A robot charges itself at a dock, 10 A at 48 V, through two fixed power contacts that the charger's sprung poles press on end-on. Each contact passes through a 6.2 mm hole in the 3 mm floor of a plastic cup that is 27 mm deep inside. The two are 30 mm apart, side by side, and midway, 3 mm below their line, sits a pilot contact, 6 mm across, that stands 9 mm above the floor. The power contacts must meet the charger at least 3 mm before it does, yet stay well inside the cup. Behind the floor each takes a ring terminal for an M6 stud, about 1 mm thick. Robots dock several times a day, and 2,000 contacts are needed a year.

The contact must conduct, resist tarnish and hold a cable, so I turn it in one piece from C360 brass, which cuts cleanly, and plate it with silver to keep its face's resistance low. Silver darkens too in sulphurous air, but its film is soft and hinders the current far less than the oxide on bare brass.

The head stands 14 mm above the cup's floor. That is 5 mm more than the pilot, and still 13 mm inside the mouth. At 11 mm across it gives the pole a broad target and leaves 19 mm between the two heads. A 2 mm chamfer takes off the edge that a pole arriving off-centre would catch.

The shank is 16 mm long and threaded M6. Floor, thin nut, terminal and second nut take 3 + 3.2 + 1 + 3.2 = 10.4 mm, so the cable is clamped between metal and not against plastic. Under the head a relief of 4.6 mm diameter and 2 mm length ends the thread inside the floor, so the head seats flat. Even there 10 A is only 0.6 A/mm².

CAD program (CadQuery, mm):

```python
"""Charging contact."""

import cadquery as cq

head = cq.Workplane("XY").circle(11 / 2).extrude(14).edges(">Z").chamfer(2)
shank = cq.Workplane("XY").workplane(offset=-16).circle(6 / 2).extrude(14).edges("<Z").chamfer(0.7)
relief = cq.Workplane("XY").workplane(offset=-2).circle(4.6 / 2).extrude(2)  # thread relief

result = head.union(relief).union(shank)
```
